An X-ray flat panel turns about its own axis under a short hollow shaft. The carrier links the shaft to the panel. The datum is the turning axis at the shaft's lower face.

- Shaft: flat face out to a radius of 76 mm, 44 mm bore for cables, eight M5 screws on a 65 mm circle.
- Panel: hangs on four pillars, 30 mm in diameter, at (±205, ±205), each with an M8 thread in its top.
- A housing rests on the carrier's upper face and is screwed to it with M5 at (±150, ±150).
- An M6 earth screw at (-105, -105).
- Hanging load 30 kg, in any attitude. Its centre lies about 85 mm below the datum, and the panel's front about 100 mm.
- Room inside the housing: ±245 by ±230 mm, corners rounded to 25 mm.
- Cables spread out below the shaft and need open space between the pillars.
- 100 a year.

Four points far out and one in the middle call for a cross, not a full plate: the open sides leave room for the cables and save weight. It is laser-cut from 8 mm 6061-T6 and drilled in a jig.

The arms run along the diagonals. They are about 131 mm wide at the edge of the shaft and narrow toward the pillars, as the bending does. Each carries 30 x 9.81/4 = 74 N, 214 mm out from the shaft's edge: 74 x 214/(131 x 8²/6) = 11 MPa there. But a hanging carrier is held by its screws, not by the face above it, so the bending grows toward the middle. Across the centre hole, where 190 - 48 - 2 x 5.5 = 131 mm of plate is left, two pillars give at most 2 x 74 x 205/(131 x 8²/6) = 22 MPa, a tenth of the yield strength.

Stiffness matters more. As free cantilevers from the screws the arms would sink about 1.2 mm, but with the beam upright that is along the beam, where it doesn't shift the image. With the beam level the load tips the panel: 30 x 9.81 x 85/(4 x 205) = 31 N at each pillar bends the arms by up to 1.2 x 31/74 = 0.5 mm, and the image shifts by up to 0.5 x 100/205 = 0.24 mm. The calibration of the image has to take that up.

The arms end 20 mm beyond the pillar centres, at ±225 mm, inside the housing's corners. The centre hole is 48 mm, 2 mm clear of the shaft's bore all round, so no cable rubs on its edge.

The model, in build123d:

```python
"""Detector carrier."""

import math
from collections import namedtuple
from build123d import *

UP = (0, 0, 1)
SIDES = (-1, 1)


def polar(radius, angle):
    return radius * math.cos(math.radians(angle)), radius * math.sin(math.radians(angle))


def circle(diameter, count, first=0):
    return [polar(diameter / 2, first + 360 * k / count) for k in range(count)]


def square(width, height=None, at=(0, 0)):
    return [(at[0] + i * width / 2, at[1] + j * (height or width) / 2) for i in SIDES for j in SIDES]


def at_z(z, spots):
    return [(x, y, z) for x, y in spots]


Thread = namedtuple("Thread", "pitch clear head sink")
M = {2: Thread(0.4, 2.4, 3.8, 4.5), 3: Thread(0.5, 3.4, 5.5, 6.5), 4: Thread(0.7, 4.5, 7, 8), 5: Thread(0.8, 5.5, 8.5, 10),
     6: Thread(1, 6.6, 10, 11), 8: Thread(1.25, 9, 13, 15), 10: Thread(1.5, 11, 16, 18), 12: Thread(1.75, 13.5, 18, 20)}
CARRIER_EARTH = (-105, -105)
Ring = namedtuple("Ring", "bore outer width pitch roller count inner_circle thread outer_circle sink")
TURN_RING = Ring(55, 120, 15, 85, 6, 8, 65, 5, 105, 5.4)
TURN_BORE = 44
PANEL_POSTS = square(410)
CARRIER_T, CARRIER_SCREWS = 8, square(300)
BELOW = (Align.CENTER, Align.CENTER, Align.MAX)


def facing(point, out, across=None):
    return Location(Plane(point, x_dir=across, z_dir=out))


def outline(*corners):
    """A face through corners (x, y, corner radius, radius of the arc on to the next corner); the radii may be left off."""
    with BuildSketch(mode=Mode.PRIVATE) as sketch:
        with BuildLine():
            for a, b in zip(corners, corners[1:] + corners[:1]):
                if len(a) > 3:
                    RadiusArc(a[:2], b[:2], a[3])
                else:
                    Line(a[:2], b[:2])
        make_face()
        for corner in corners:
            if len(corner) > 2 and corner[2]:
                fillet(sketch.vertices().sort_by_distance((*corner[:2], 0))[0], corner[2])
    return sketch.face()


def holes(points, out, diameter, depth):
    with Locations(*[facing(point, out) for point in points]):
        Cylinder(diameter / 2, depth, align=BELOW, mode=Mode.SUBTRACT)


def clear_holes(points, out, size, depth, sunk=0):
    holes(points, out, M[size].clear, depth)
    if sunk:
        holes(points, out, M[size].sink, sunk)


reach, arm, waist = PANEL_POSTS[-1][0] + 20, 45, 95
corners = [Vector(corner).rotate(Axis.Z, 90 * k) for k in range(4) for corner in ((waist, 0), (reach, reach - arm), (reach, reach), (reach - arm, reach))]
with BuildPart() as carrier:
    extrude(outline(*[(corner.X, corner.Y, 15) for corner in corners]), -CARRIER_T)
    holes([(0, 0, 0)], UP, TURN_BORE + 4, CARRIER_T)
    clear_holes(at_z(0, circle(TURN_RING.inner_circle, TURN_RING.count)), UP, TURN_RING.thread, CARRIER_T)
    holes(at_z(0, CARRIER_SCREWS), UP, 5, CARRIER_T)
    holes(at_z(0, [CARRIER_EARTH]), UP, 6, CARRIER_T)
    clear_holes(at_z(0, PANEL_POSTS), UP, 8, CARRIER_T)

result = carrier.part
```
